Design the fixed spindle for a belt idler in the sealed hull of a robot. The idler sets the belt's tension, so the spindle must move along a slot and then stay put.

- Datum: the face of an 8 mm aluminium wall. The slot in it is 9 mm wide and allows 17 mm of travel. The far side is open for an M8 screw and washer.
- The idler has a fixed inner sleeve, bore 12, outside 15, 26 mm long. Its toothed rim turns close round the sleeve.
- The belt's centre runs 22 mm from the datum.
- The hull's side is 38 mm from the datum, and 49 mm in a pocket opposite the spindle.
- The belt pushes across the spindle with up to 350 N.
- The idler must come off for replacement.

Each robot has two, so 300 a year.

The spindle hangs from one end, so its foot matters most. I make that 20 mm across, which bears 5.5 mm on either side of the 9 mm slot, and tap it M8 so that one screw from behind clamps it anywhere along the travel.

From the foot it tapers to a 15 mm shoulder, the same size as the idler's sleeve. The shoulder therefore touches only the part that stands still. It ends 9 mm from the wall, which centres the 26 mm idler on the belt at 22 mm.

The seat is 11.98 mm for a sliding fit, and a circlip beyond it keeps the idler on. At the root of the seat the bending is 350 × 13 = 4.6 N m. The M8 hole reaches past that section, which still sees only about 34 MPa, so strength is no issue. All surfaces are round about one axis: it is turned from 303 stainless bar, which needs no coating on the fitted seat.

The model, in build123d:

```python
"""Idler pin. Clamped in the slot of the bulkhead, the 8 mm wall.

z runs outward from the robot's middle: the wall's face, which is the brief's datum, lies at z = 117.
"""

import math
from build123d import *

Z = Vector(0, 0, 1)
TAP_DRILL = {3: 2.5, 4: 3.3, 5: 4.2, 6: 5, 8: 6.8}
BULKHEAD_X = 113
BULKHEAD_T = 8
SLIP = 0.02
BELT_X = 139
IDLER_W = 26
IDLER_BORE = 12
IDLER_COLLAR = 20
IDLER_SHOULDER = 15
IDLER_GROOVE, IDLER_SLOT, IDLER_THREAD, IDLER_DRILL = 11.5, 1.1, 12.5, 15  # DIN 471 12; M8 hole
IDLER_START, IDLER_SEAT, IDLER_END = BULKHEAD_X + BULKHEAD_T / 2, BELT_X - IDLER_W / 2, 154.7


def tan(degrees):
    return math.tan(math.radians(degrees))


def seat(point, way, across=None):
    """A place whose z axis points along way."""
    return Plane(origin=point, z_dir=way, x_dir=across).location


def turned(*profile, mode=Mode.ADD):
    """Revolves a profile of (radius, z) points about the z axis."""
    with BuildSketch(Plane.XZ) as section:
        Polygon(*profile, align=None)
    revolve(section.sketch, Axis.Z, mode=mode)


def tapped(holes):
    """Blind tapped holes, each (mouth, way in, size, thread depth, drill depth), with the drill's point."""
    for mouth, way, d, thread, deep in holes:
        core = TAP_DRILL[d] / 2
        with BuildPart(mode=Mode.PRIVATE) as hole:
            turned((0, 0), (d / 2, 0), (d / 2, thread), (core, thread), (core, deep), (0, deep + core / tan(59)))
        add(seat(mouth, way) * hole.part, mode=Mode.SUBTRACT)


def idler_pin_profile():
    """From the tip to the foot, as (radius, z)."""
    r, clip = (IDLER_BORE - SLIP) / 2, IDLER_SEAT + IDLER_W
    return [(r - 0.4, IDLER_END), (r, IDLER_END - 0.4), (r, clip + IDLER_SLOT), (IDLER_GROOVE / 2, clip + IDLER_SLOT), (IDLER_GROOVE / 2, clip), (r, clip), (r, IDLER_SEAT),
            (IDLER_SHOULDER / 2, IDLER_SEAT), (IDLER_SHOULDER / 2, IDLER_SEAT - 2), (IDLER_COLLAR / 2, IDLER_SEAT - 4.5), (IDLER_COLLAR / 2, IDLER_START)]


with BuildPart() as pin:
    turned((0, IDLER_END), *idler_pin_profile(), (0, IDLER_START))
    tapped([((0, 0, IDLER_START), Z, 8, IDLER_THREAD, IDLER_DRILL)])

result = pin.part
```
